A sheet guard of 4 kg stands in front of a casting, and two equal stays hold it, 1,000 a year in all.

Origin: the M8 thread for the stay's foot, in the casting's level deck. The guard's upright inner face is 79 mm ahead of it. The guard's 9 mm hole is 85 mm above the deck, straight ahead of the thread. At one of the two places a round boss stands beside the foot: 81 mm across, with a 5 mm radius at its root, its centre 48 mm behind the thread and 39 mm to the side.

Allow for a hand pushing with 100 N at the guard's hole, besides the guard's weight. Coolant and chips fall on it.

Foot and guard are at right angles and 79 mm apart, so a bent strip joins them in one piece. I cut it by laser from 6 mm S355, 30 mm wide, bend it twice and paint it.

It runs forward on the deck, climbs at about 49° and then stands up against the guard. Two gentle bends with 14 mm inside radius do this, and the slope shortens the way. Both ends have a 9 mm hole for M8, and the upright goes on 30 mm above its hole.

A push of 100 N plus half the guard's weight, 120 N at 85 mm, bends the foot with 10 N m. Across the hole, the weakest section, that is about 80 N/mm².

The heel is rounded about its screw. A square corner would end within 1 mm of the boss and ride up on its root radius; the round one stays 6 mm clear. So one shape fits both places.

The model, in OpenSCAD:

```openscad
/* Guard stay. Bent strip from the casting's deck to the guard; the round heel clears the boss.
   The foot's screw stands at x = y = 0, the deck is z = 223, and the guard lies toward -x. */

$fn = 96;

DECK_Z = 223;
SHEET = 3;  // of the guard
GUARD_X = -1072;
GUARD_SCREW_Z = 308;
STAY_FOOT_X = -990;
// the strip's width and thickness, the bends' inside radius, and their distance from the screws
STAY_WIDTH = 30;
STAY = 6;
STAY_BEND = 14;
STAY_LEG = 36;

STAY_WALL = GUARD_X + SHEET + STAY / 2 - STAY_FOOT_X;
STAY_TOP = GUARD_SCREW_Z + STAY_WIDTH;
SCREW_HOLE = 9;
FAR = 100;  // the section runs on past both ends of the stay
eps = 0.01;

// The space inside the bends, up to the strip's middle line, less the bends' middle radius.
module bend_core() {
    offset(delta = -(STAY_BEND + STAY / 2))
        polygon([  // x, z
            [FAR, DECK_Z + STAY / 2],
            [-STAY_LEG, DECK_Z + STAY / 2],
            [STAY_WALL, GUARD_SCREW_Z - STAY_LEG],
            [STAY_WALL, STAY_TOP + FAR],
            [FAR, STAY_TOP + FAR]
        ]);
}

// The section of the bent sheet, with concentric inside and outside radii.
module strip() {
    difference() {
        offset(r = STAY_BEND + STAY) bend_core();
        offset(r = STAY_BEND) bend_core();
    }
}

// The stay from above, with its round heel about the foot's screw.
module plan() {
    difference() {
        union() {
            circle(d = STAY_WIDTH);
            translate([STAY_WALL - STAY, -STAY_WIDTH / 2])
                square([STAY - STAY_WALL, STAY_WIDTH]);
        }
        circle(d = SCREW_HOLE);
    }
}

difference() {
    intersection() {
        rotate([90, 0, 0])
            linear_extrude(height = STAY_WIDTH + 2, center = true)
                strip();
        translate([0, 0, DECK_Z - eps])
            linear_extrude(height = STAY_TOP - DECK_Z + eps)
                plan();
    }
    translate([STAY_WALL, 0, GUARD_SCREW_Z])
        rotate([0, 90, 0])
            cylinder(d = SCREW_HOLE, h = 2 * STAY, center = true);
}
```
